A flat steel strip, 55 x 3 mm, shuttles 20 mm endwise, up to 68 times a minute, to pick single nails from the ends of sloping tracks. It passes through the side walls of the feeder. Design the guide that carries it at each wall.

From the strip's centre, the wall has an opening 62 x 14 mm and two M5 threads, 42 mm to either side along the strip's width. The guide sits on the wall's outer face, and nothing limits its size there.

The strip's edge must run 0.3 mm from the track ends. The welded frame cannot hold that, so the strip's position across its width has to be adjustable by a millimetre or two. Dry running, with sawdust and nail dust. 40 a year.

Running dry against steel points to acetal. A 4 mm sheet is thick enough, since the strip is light and is held at both walls. The whole outline can then be laser cut in one pass, with no tool to pay for at 40 a year.

The window is 55.2 x 3.2 mm, giving 0.1 mm of play a side in both directions. The plate is 104 x 26 mm, so it covers the wall's 62 x 14 mm opening and keeps 11 mm of material above and below the window.

The screw holes are slots, 5.5 mm wide and 9.5 mm long, along the strip's width. They let the guide shift about 2 mm each way while a feeler sets the 0.3 mm gap. Nearly 10 mm of acetal remains between window and slot.

The model, in CadQuery:

```python
"""Picker guide."""

import cadquery as cq

CLEAR = {4: 4.5, 5: 5.5, 6: 6.6, 8: 9, 10: 11, 12: 13.5, 16: 17.5, 20: 22}
SLIDE_PLAY = 0.2
PICKER = (55, 3)
PICKER_GUIDE, PICKER_SCREWS = (104, 26, 4), [(-42, 0), (42, 0)]

guide = (
    cq.Workplane("XY")
    .box(*PICKER_GUIDE, centered=(True, True, False))
    .edges("|Z")
    .fillet(4)
)
window = (
    cq.Workplane("XY")
    .rect(PICKER[0] + SLIDE_PLAY, PICKER[1] + SLIDE_PLAY)
    .extrude(PICKER_GUIDE[2])
)
slots = (
    cq.Workplane("XY")
    .pushPoints(PICKER_SCREWS)
    .slot2D(CLEAR[5] + 4, CLEAR[5])  # set to the tracks' ends with a feeler
    .extrude(PICKER_GUIDE[2])
)

result = guide.cut(window).cut(slots)
```
